- 1,200 a year, six in each lobby robot.
- Job: carries the deck, with the robot's column on it, above the base plate.
- Below: a 15 mm steel plate. Above: a 5 mm steel deck. Their facing sides are 140 mm apart, and each has a 6.6 mm hole on the post's axis, reached from outside.
- All six must be equally long, or the column leans.
- Load: up to 300 N of pull or push along the axis, when the robot is hoisted by its column or pushed at the screen.
- Room: a turning tyre comes within 18.5 mm of the nearest post's axis.
- Indoors, with damp from floor cleaning.

This is a spacer with a thread at each end, and equal length matters most. Bright bar needs no work on its outside, so each post is only cut, faced to 140 mm and tapped. At 1,200 a year free-cutting steel pays, as both operations are chip work. Zinc plating covers the damp.

The diameter is 20 mm. Round a 6.6 mm hole that leaves a seat 6.2 mm wide inside the chamfer, which holds the post square to the plates, and it stays 8 mm clear of the tyre. Strength does not decide: 300 N on the 286 mm² left beside the thread is about 1 MPa.

Each end is tapped M6, 18 mm deep. An M6 x 30 through the 15 mm plate and an M6 x 20 through the 5 mm deck both reach 15 mm in, with 3 mm to spare. Both ends are alike, so a post cannot go in upside down. The rims have 0.5 mm chamfers.

The part in CadQuery (millimetres):

```python
"""Post."""

import cadquery as cq

PLATE_Z = 65
PLATE_T = 15
PLATE_TOP = PLATE_Z + PLATE_T
DECK_Z = 220
POST_D = 20
POST_L = DECK_Z - PLATE_TOP

END_THREAD = 18
LEAD_IN = 0.5
d = POST_D
length = POST_L
thread = 6


def bore(z, depth):
    """Flat-bottomed hole that goes depth down from the level z."""
    return cq.Workplane("XY", origin=(0, 0, z)).circle(thread / 2).extrude(-depth)


result = (
    cq.Workplane("XY")
    .circle(d / 2)
    .extrude(length)
    .edges("%CIRCLE")
    .chamfer(LEAD_IN)
    .cut(bore(0, -END_THREAD))
    .cut(bore(length, END_THREAD))
)
```
